- Cross member at each end of a spraying drone's chassis. It joins the left and right corner blocks.
- Datum: the beam's middle, at mid-height.
- The corner blocks' faces stand 96 mm to each side. Each has a spigot 24.4 x 44.4 mm that reaches 38 mm inward, with M5 threads in its top and bottom at 67 and 83 mm from the datum. The beam is screwed to the spigots and bonded to them with epoxy.
- A sheet shelf hangs under the beam on the same screw positions.
- At the middle, an M4 screw passes upright through the beam to hold a cover down.
- At the tail, two battery leads cross the beam horizontally, 16 mm to each side and 9 mm up, in rubber bushes of 18.6 mm outside diameter.
- Load: 202 N m of bending in the upright plane at full thrust.
- Outdoors, with farm chemicals. 400 a year.

The beam has to slip over two given spigots and carry 202 N m, so a standard box section does most of the work. I take 30 x 50 mm with a 2.5 mm wall: its 25 x 45 mm inside leaves 0.6 mm of play round the spigots for the section's tolerance. The epoxy has to fill that play, because the screws alone would slip in their holes under the full load. The 50 mm side stands upright, where the bending is.

It is 6061-T6, sawn to 192 mm, drilled in a jig and anodised against the chemicals. Screw holes of 5.5 mm go through top and bottom, with one of 4.5 mm at the middle.

The lead holes are 18 mm, so the bushes sit 0.6 mm tight. They cut the side walls, where bending stress is lower than in the top and bottom. That is still the weakest section: 202,000 / 3,970 = 51 MPa, far below what 6061-T6 bears. Both beams get the lead holes, so one drilling jig and one kind of beam in stock serve nose and tail when the chassis is built. Once bonded, a beam no longer comes off by its screws.

CAD program (CadQuery, mm):

```python
"""End beam."""

import cadquery as cq

CHASSIS_Z = 573  # the beam's mid-height above the ground
CLEAR = {2: 2.4, 3: 3.4, 4: 4.5, 5: 5.5, 6: 6.6}
RAIL_W, RAIL_H, RAIL_WALL = 30, 50, 2.5
BEAM_END = 96
BEAM_SCREWS = (67, 83)
MAIN_LEAD_X = 16
MAIN_LEAD_Z = 582
MAIN_LEAD_HOLE = 18


def box_section(length):
    return (
        cq.Workplane("XZ")
        .rect(RAIL_W, RAIL_H)
        .rect(RAIL_W - 2 * RAIL_WALL, RAIL_H - 2 * RAIL_WALL)
        .extrude(length, both=True)
    )


top = cq.Workplane("XY", origin=(0, 0, RAIL_H / 2))
side = cq.Workplane("YZ", origin=(RAIL_W / 2, 0, 0))

beam = (
    box_section(BEAM_END)
    .copyWorkplane(top)
    .pushPoints([(0, 0)])
    .hole(CLEAR[4])
    .copyWorkplane(top)
    .pushPoints([(0, end * y) for end in (1, -1) for y in BEAM_SCREWS])
    .hole(CLEAR[5])
    .copyWorkplane(side)
    .pushPoints([(end * MAIN_LEAD_X, MAIN_LEAD_Z - CHASSIS_Z) for end in (1, -1)])
    .hole(MAIN_LEAD_HOLE)
)

result = beam
```
